Between the driving pinion and the wheel's gear we need an intermediate gear. All three axes lie in one plane. The pinion has 25 teeth and stands 108 mm away; the wheel's gear has 55 teeth, is 32 mm wide and stands 153 mm away on the other side. Both are module 3, 20°. This gear runs on a fixed pin, on two ball bearings of 25 × 52 × 15 mm whose inner rings are clamped along the pin. Each mesh pushes with up to 7.7 kN at starts and 3.1 kN rated, both in the same direction, and the drive reverses. Speed is 80 rpm in an oil bath. Measured from the wheel gear's inner face, case walls stand at −4 and +43 mm, and a boss 78 mm across on the pinion's axis comes in to +36 mm; the floor is 90 mm below the axis, the lid 102 mm above it. 300 a year.

The two centre distances give 47 teeth. Every tooth is pushed on one flank by the pinion and on the other by the wheel's gear, so its root bends both ways each turn. I take 16MnCr5, hobbed and case-hardened.

At 32 mm the gear matches its neighbour and just holds both bearings: two seats 15 mm deep with a 2 mm rib between them. The rib's 46 mm bore stops the outer rings and stays clear of the inner ones.

In either direction of drive the load stands still while the outer rings turn under it. Loose rings would creep and wear their seats, so after hardening I grind the seats to 51.975 mm, 0.025 mm tight. The bearings need extra internal clearance for that fit.

The body stays solid, with 41 mm of steel between seat and tooth root.

The part in CadQuery (millimetres):

```python
"""Idler gear."""

import math
import cadquery as cq

LEAD_IN = 1
IDLER_FIT = 0.025  # N7, with C3 bearings: the idler's outer rings turn under a standing load
B6205 = (25, 52, 15)
MODULE = 3
IDLER_TEETH = 47
BACKLASH = 0.15
GEAR_W = 32
IDLER_RIB = 46


def tip_d(module, teeth):
    return module * (teeth + 2)


def tooth_gaps(module, teeth, backlash, width):
    """The gaps between involute spur teeth of 20 degrees, with a tooth on +X."""
    pressure = math.radians(20)
    pitch_r = module * teeth / 2
    base, past_tip, root = pitch_r * math.cos(pressure), pitch_r + 1.1 * module, pitch_r - 1.25 * module
    middle = (root + past_tip) / 2

    def flank(r, side):
        roll = math.acos(base / r)
        half = (math.pi * module / 2 + backlash) / (2 * pitch_r) - math.tan(pressure) + pressure + math.tan(roll) - roll
        return r * math.cos(half), side * r * math.sin(half)

    gap = (
        cq.Workplane("XY")
        .moveTo(*flank(root, -1))
        .threePointArc(flank(middle, -1), flank(past_tip, -1))
        .lineTo(*flank(past_tip, 1))
        .threePointArc(flank(middle, 1), flank(root, 1))
        .close()
        .extrude(width)
        .val()
    )
    return cq.Workplane("XY").polarArray(0, 180 / teeth, 360, teeth).eachpoint(lambda loc: gap.moved(loc))


IDLER_SEAT = B6205[1] - IDLER_FIT


def make_idler_gear():
    depth = B6205[2]
    seat = cq.Workplane("XY").circle(IDLER_SEAT / 2).extrude(depth)
    return (
        cq.Workplane("XY")
        .circle(tip_d(MODULE, IDLER_TEETH) / 2)
        .circle(IDLER_RIB / 2)
        .extrude(GEAR_W)
        .cut(seat)
        .cut(seat.translate((0, 0, GEAR_W - depth)))
        .faces("<Z or >Z")
        .edges(cq.selectors.RadiusNthSelector(0))
        .chamfer(LEAD_IN)
        .cut(tooth_gaps(MODULE, IDLER_TEETH, BACKLASH, GEAR_W))
    )


result = make_idler_gear()
```
